Each of the twelve teeth in a servo motor's stator needs an insulating former for its coil, put on from both ends of the iron; one shape must serve both ends. With the stack's end face and the motor's axis as datums, the tooth is 15 mm wide and 54 mm long, and its slots run from 51 to 68.8 mm from the axis. A liner 0.25 mm thick already covers the slot walls. The coil has 20 turns of 1.6 mm enamelled wire at 1.67 mm pitch, in three layers with nine turns in the first. A needle lays it under tension and passes between neighbouring teeth through a lane 5 mm wide. At the rear a connection board lies 8.5 mm from the stack's face. The winding runs at about 115 °C and is potted afterwards. That makes 480,000 pieces a year.

Heat, wire tension and 480,000 pieces a year point to moulded PBT with 30% glass, in a flame-retardant grade. Walls are 1 mm, because every tenth here costs copper.

Two legs, 8 mm long, slide into the slots inside the liners, with 0.3 mm between leg and tooth for the liner and some play. They needn't meet the other half's legs, since the liner insulates the rest of the tooth.

A saddle 2 mm high crosses the end of the tooth. Its top edges are rounded by almost 2 mm, so the wire bends without damage to its enamel. Two cheeks stand 15.2 mm apart, which takes nine turns at 1.67 mm. They are 8.5 mm high: saddle and three layers need 7 mm, and at the rear the board can rest on their ends.

The inner cheek is 21.5 mm wide and leaves the needle its lane; the outer one is 33 mm. Legs and cheeks have 0.5° of draft.

The part in build123d (millimetres):

```python
"""Bobbin half. Caps one end of the tooth along +X; the stack's face is z = 0."""

from build123d import *

stator_d = 158
tooth_w = 15
slot_top = 51
slot_floor = 68.8
liner_t, liner_bend = 0.25, 0.3
bobbin_wall, bobbin_play, bobbin_leg, saddle_h, cheek_h, cheek_widths = 1, liner_t + 0.05, 8, 2, 8.5, (21.5, 33)
bobbin_inner, bobbin_outer = slot_top + bobbin_play, slot_floor - bobbin_play
cheeks = list(zip((bobbin_inner + bobbin_wall / 2, bobbin_outer - bobbin_wall / 2), cheek_widths))
saddle_half = tooth_w / 2 + bobbin_play + bobbin_wall


def bobbin_outline():
    with BuildSketch() as outline:
        with Locations(((bobbin_inner + bobbin_outer) / 2, 0)):
            Rectangle(bobbin_outer - bobbin_inner, 2 * saddle_half)
        for x, width in cheeks:
            with Locations((x, 0)):
                Rectangle(bobbin_wall, width)
    return outline.sketch


with BuildPart() as bobbin:
    # Legs that lap inside the slot liners
    with BuildSketch() as legs:
        add(bobbin_outline())
        Rectangle(stator_d, tooth_w + 2 * bobbin_play, mode=Mode.SUBTRACT)
        fillet([v for v in legs.vertices() if abs(v.Y) < saddle_half - bobbin_wall / 2], liner_bend)
    extrude(amount=-bobbin_leg, taper=0.5)
    # Cheeks and saddle that carry the end turns
    with BuildSketch():
        for x, width in cheeks:
            with Locations((x, 0)):
                Rectangle(bobbin_wall, width)
    extrude(amount=cheek_h, taper=0.5)
    with BuildSketch(Plane.YZ.offset(cheeks[0][0])) as saddle:
        Rectangle(2 * saddle_half, saddle_h, align=(Align.CENTER, Align.MIN))
        fillet(saddle.vertices().group_by(Axis.Y)[-1], saddle_h - 0.02)
    extrude(amount=cheeks[1][0] - cheeks[0][0])

result = bobbin.part
```
